Inside a carrier's sealed hull, this part holds a video computer, a network switch and a circuit board, about 1.5 kg in all, above a battery pack. Take the middle of the pack's base as datum, x forward and y left. The pack is 440 mm long, 420 mm wide and 200 mm high, and has terminals at both ends; its leads leave at the rear one. Its 4 mm thick base flange has M8 screws at x ±140, y ±238 and 8 mm guide pins at x 0, y ±238; the part shares them. M5 screws hold the computer at x 37 and 183, y -75, and the switch at x 97 and 183, y 75. The board's M3 screws lie at x -173 and -77, y ±75, and at x -155 and -95, y 0. The carrier shakes on rough ground. 60 a year.

The pack already has screws and pins along both sides, so the tray becomes a hat that straddles it and needs no bracket of its own. It is 3 mm 5052-H32 aluminium, laser-cut and folded four times; the alloy folds well and needs no paint in a dry hull.

- **Width:** 434 mm outside, which leaves 4 mm on each side of the pack.
- **Height:** the top's underside lies 12 mm above the pack. That is room for pressed-in nuts and screw ends, but not for a hand with a spanner, so every thread is clinched into the sheet.
- **Ends:** left open, so the pack's leads come out freely.
- **Feet:** 35 mm wide, with six 9 mm holes for the four screws and two pins.
- **Top:** four 6.4 mm holes for M5 clinch nuts and six of 4.2 mm for the board's standoffs.

CAD program (CadQuery, mm):

```python
"""Control tray. Origin: the middle of its top face, 215 mm above the middle of the pack's base; x forward, y left, z up."""

import cadquery as cq

SIDES = (-1, 1)
CLEAR = {3: 3.4, 5: 5.5, 6: 6.6, 8: 9, 10: 11, 12: 13}
CLINCH_D = 6.4
PLATE = 4
SHEET = 3
SHEET_R = 4
BELLY_Z = 270
FRAME = 40
FRAME_Z = BELLY_Z + PLATE + FRAME
BATTERY_X, BATTERY, BATTERY_Y, BATTERY_HOLES, BATTERY_FLANGE, RAIL_T = 330, (440, 420, 200), 238, (-140, 140), 4, 10
BATTERY_Z = FRAME_Z + RAIL_T
TRAY_Z, TRAY_Y, TRAY_FOOT_Y = BATTERY_Z + BATTERY[2] + 15, BATTERY[1] / 2 + 7, 252
BOARD_X = 205
BOARD_HOLES = [(x, y) for x in (-48, 48) for y in (-75, 75)] + [(-30, 0), (30, 0)]
UNITS = {  # size, places in the carrier (where the pack's middle is at x 330, y 0), the hole in one of the two ears
    "Computer": ((130, 100, 50), [(440, -75)], (73, 0)),
    "Switch": ((70, 110, 30), [(470, 75)], (43, 0)),
}


def both_ways(half):
    """The corners of an outline's right half, followed by their mirror images."""
    return half + [(-x, y) for x, y in half[::-1]]


def ears(name):
    x, y = UNITS[name][2]
    return [(s * x, s * y) for s in SIDES]


def ear_spots(*names):
    return [(x + u, y + v) for name in names for x, y in UNITS[name][1] for u, v in ears(name)]


CONTROL_SPOTS = ear_spots("Computer", "Switch")
TRAY_FOOT = BATTERY_Z + BATTERY_FLANGE + SHEET - TRAY_Z
STANDOFF_D = 4.2
PACK_HOLES = [(x, s * BATTERY_Y) for x in (*BATTERY_HOLES, 0) for s in SIDES]
CONTROL_HOLES = {CLINCH_D: [(x - BATTERY_X, y) for x, y in CONTROL_SPOTS], STANDOFF_D: [(x + BOARD_X - BATTERY_X, y) for x, y in BOARD_HOLES]}

# Folded sheet: upper side, then underside
upper = both_ways([(TRAY_FOOT_Y, TRAY_FOOT), (TRAY_Y, TRAY_FOOT), (TRAY_Y, 0)])
under = both_ways([(TRAY_FOOT_Y, TRAY_FOOT - SHEET), (TRAY_Y - SHEET, TRAY_FOOT - SHEET), (TRAY_Y - SHEET, -SHEET)])
part = cq.Workplane("YZ").polyline(upper + under[::-1]).close().extrude(BATTERY[0] / 2, both=True)

# Bends: inside corners, then outside corners at the top and at the feet
inside = cq.selectors.BoxSelector((-1, -TRAY_Y - 1, TRAY_FOOT - 1), (1, TRAY_Y + 1, -1))
feet = cq.selectors.BoxSelector((-1, -TRAY_Y, TRAY_FOOT - SHEET - 1), (1, TRAY_Y, TRAY_FOOT - 1))
part = (
    part.edges("|X").edges(inside).fillet(SHEET_R)
    .edges("|X and >Z").fillet(SHEET_R + SHEET)
    .edges("|X").edges(feet).fillet(SHEET_R + SHEET)
)

part = part.cut(cq.Workplane("XY", origin=(0, 0, TRAY_FOOT)).pushPoints(PACK_HOLES).circle(CLEAR[8] / 2).extrude(-SHEET))
for d, spots in CONTROL_HOLES.items():
    part = part.cut(cq.Workplane("XY").pushPoints(spots).circle(d / 2).extrude(-SHEET))

result = part
```
